Cover for the top of a drone's motor mount, keeping spray and dirt off the base and leads. 12,000 a year.
- Datum: tube axis and motor axis cross at zero; u outboard, z up.
- Motor base inside: round, 77 mm radius at z 0 and 73 mm at its deck, z 36. Its tail is 84 mm wide, reaches u -137 and tops out at z 29.
- Turning motor can: 145 mm across, underside at z 46. Nothing may touch it.
- Speed controller: 116 mm wide, u -138 to -80, underside at z 24 either side of the tail. Three 6 mm leads run from it to the motor at z 39. Its supply and signal leads come up through the base's deck and reach it at the same height, up to 49 mm either side of the tube's axis.
- Lower cover meets this one at z 0: 82 mm radius, with a tail 128 mm wide to u -143.
- A rubber bumper is glued round the outside of the round part, up to z 9.
- The 50 mm arm tube enters from inboard.
- M3 threads in the base at z 30, 19° either side of outboard.
- Sun, pesticide and knocks.

It carries no flight load, so a 2.2 mm PC-ABS moulding is enough and takes knocks. Plain PC-ABS turns brittle in the sun, and solvents in pesticide can crack it where a screw strains it: order a UV-stabilised grade, and soak screwed-down samples in the sprays before the mould is cut. The sides lean in to follow the base, which also frees the shell from its mould.

The top stops at z 42, 4 mm under the turning can, with a round opening of about 137 mm under the stator. The tail drops to a ledge at z 24 so that the controller sits on it. That traps the inboard end, and only two M3 screws are needed at the outboard tip. Their holes are drilled afterwards, as they face square to the sloping wall and would otherwise need slides.

The ledge is cut out round the base's tail, and the end wall is notched for the tube. The controller's leads need a gap in the top, right beside the can's rim. A 2 mm bridge crosses above them at z 42 to 44, 2 mm clear of the can, to hold them down. A flat strip is too limp for that: 8 mm wide over a 100 mm gap, it bends at least 0.4 mm per newton, so leads that push up with 5 N press it against the turning can. So the bridge has a lip along its outer edge, 2 mm thick at its foot and 10 mm high from z 42, at 75 to 77 mm radius. That clears the can by 2.5 mm and the controller by 3 mm, and makes the bridge some 40 times stiffer in bending. 5 N then bend it by about 0.1 mm; its twist and the give of the shell at its ends add roughly 0.5 mm, which leaves over 1 mm to the can. The lip thins by 0.2 mm toward its top, to leave the mould.

CAD program (FreeCAD, mm):

```python
"""Upper shell."""

import math
import FreeCAD as App
import Part
from FreeCAD import Vector

CAN_D = 145
YOKE_BORE = 139
DECK_Z = 36
TAIL_U = -137
TAIL_V = 42
SHELL_WALL, SHELL_TAIL, SHELL_STEP, SHELL_LEDGE = 2.2, -143, -77, 24
SHELL_UPPER = [(0, 82, 64), (10, 81.7, 62.5), (38, 75, 58), (42, 71.5, 54.5)]
SHELL_FRONT = 19
SHELL_FRONT_Z = 30
GUARD_V = 54
Z = Vector(0, 0, 1)
SIDES = (-1, 1)


def sin(a):
    return math.sin(math.radians(a))


def cos(a):
    return math.cos(math.radians(a))


def tan(a):
    return math.tan(math.radians(a))


def polygon(points):
    return Part.Face(Part.makePolygon(points + points[:1]))


def outline(x0, x1, y0, y1, r, z):
    """A rectangle with rounded corners at height z."""
    centres = [(x0 + r, y0 + r, 180), (x1 - r, y0 + r, 270), (x1 - r, y1 - r, 0), (x0 + r, y1 - r, 90)]
    arcs = [[Vector(x + r * cos(a + t), y + r * sin(a + t), z) for t in (0, 45, 90)] for x, y, a in centres]
    edges = []
    for arc, following in zip(arcs, arcs[1:] + arcs[:1]):
        edges += [Part.Arc(*arc).toShape(), Part.makeLine(arc[2], following[0])]
    return Part.Wire(edges)


def pad(x0, x1, y0, y1, r, z0, z1, draft):
    """A rounded rectangle extruded from z0 to z1; it narrows on the way by the draft."""
    i = abs(z1 - z0) * tan(draft)
    return Part.makeLoft([outline(x0, x1, y0, y1, r, z0), outline(x0 + i, x1 - i, y0 + i, y1 - i, r - i, z1)], True, True)


def keyhole(r, half, tail, blend, z):
    """A circle with a tail toward -x, joined by hollow blends."""
    x = -math.sqrt((r + blend) ** 2 - (half + blend) ** 2)
    centre = Vector(x, half + blend, 0)
    meet = centre * (r / (r + blend))
    way = Vector(0, 1, 0) + centre * (1 / (r + blend))
    middle = centre - way * (blend / way.Length)
    a, b, m, c = [[Vector(px, s * py, z) for s in SIDES]
                  for px, py in ((tail, half), (x, half), (middle.x, middle.y), (meet.x, meet.y))]
    return Part.Wire([
        Part.makeLine(a[0], b[0]),
        Part.Arc(b[0], m[0], c[0]).toShape(),
        Part.Arc(c[0], Vector(r, 0, z), c[1]).toShape(),
        Part.Arc(c[1], m[1], b[1]).toShape(),
        Part.makeLine(b[1], a[1]),
        Part.makeLine(a[1], a[0]),
    ])


SHELL_SLOPE = math.degrees(math.atan((SHELL_UPPER[1][1] - SHELL_UPPER[2][1]) / (SHELL_UPPER[2][0] - SHELL_UPPER[1][0])))


def shell_r(z):
    return SHELL_UPPER[1][1] - (z - SHELL_UPPER[1][0]) * tan(SHELL_SLOPE)


def shell_screws():
    """Seats of the two screws at the shell's tip, and the way they face."""
    r = shell_r(SHELL_FRONT_Z)
    return [(Vector(r * cos(a), r * sin(a), SHELL_FRONT_Z),
             Vector(cos(SHELL_SLOPE) * cos(a), cos(SHELL_SLOPE) * sin(a), sin(SHELL_SLOPE)))
            for a in (-SHELL_FRONT, SHELL_FRONT)]


def shell_body(inset=0.0):
    """The outer body of a motor shell, or with an inset the room in it."""
    rows = SHELL_UPPER
    if inset:
        rows = [(z, r - inset / cos(SHELL_SLOPE), half - inset) for z, r, half in rows[:3]] + [(rows[3][0] - inset, rows[3][1] - 1, rows[3][2] - 1)]
    return Part.makeLoft([keyhole(r, half, SHELL_TAIL + inset + z * tan(2), 45 + inset, z) for z, r, half in rows], True, True)


def shell_step(inset=0.0):
    """What the tail is lowered by, under the controller."""
    corners = [(-160, SHELL_LEDGE - inset), (SHELL_STEP + inset, SHELL_LEDGE - inset), (SHELL_STEP + inset + 1, 50), (-160, 50)]
    return polygon([Vector(x, 90, z) for x, z in corners]).extrude(Vector(0, -180, 0))


def upper_shell_body():
    body = shell_body().cut(shell_step())
    return body.cut(pad(SHELL_STEP - 3, -40, -50, 50, 2, 44, SHELL_LEDGE + 6, 1))  # for the controller's leads


def lead_guard(low=SHELL_UPPER[-1][0]):
    """A bridge between the controller's leads and the rim of the turning magnet ring; a lip outside the rim stiffens it."""
    top, tip = SHELL_UPPER[-1][0] + 2, SHELL_UPPER[-1][0] + 10
    inner, lip = YOKE_BORE / 2 - 2.5, CAN_D / 2 + 2.5
    profile = [(inner, low), (lip + 2, low), (lip + 1.9, tip), (lip + 0.1, tip), (lip, top), (inner, top)]
    guard = polygon([Vector(r, 0, z) for r, z in profile]).revolve(Vector(0, 0, 0), Z, 360)
    return guard.common(Part.makeBox(CAN_D, 2 * GUARD_V, tip - low, Vector(-CAN_D, -GUARD_V, low)))


def upper_shell_moulding():
    room = shell_body(SHELL_WALL).cut(shell_step(SHELL_WALL))
    shell = upper_shell_body().cut(room)
    shell = shell.cut(Part.makeCone(137 / 2, 137 / 2 + (44 - DECK_Z) * tan(3), 44 - DECK_Z, Vector(0, 0, 44), -Z))
    shell = shell.cut(pad(TAIL_U - 1, -50, -TAIL_V - 0.5, TAIL_V + 0.5, 2, 44, 10, -1))
    opening = polygon([Vector(SHELL_TAIL - 1, y, z) for y, z in [(-27, -1), (-26, 45), (26, 45), (27, -1)]])
    shell = shell.cut(opening.extrude(Vector(TAIL_U - SHELL_TAIL + 1, 0, 0)))
    return shell.fuse(lead_guard()).removeSplitter()


shell = upper_shell_moulding()
for p, n in shell_screws():
    shell = shell.cut(Part.makeCylinder(3.4 / 2, 5.5, p + n * 0.5, -n))

result = shell
Part.show(result)
```
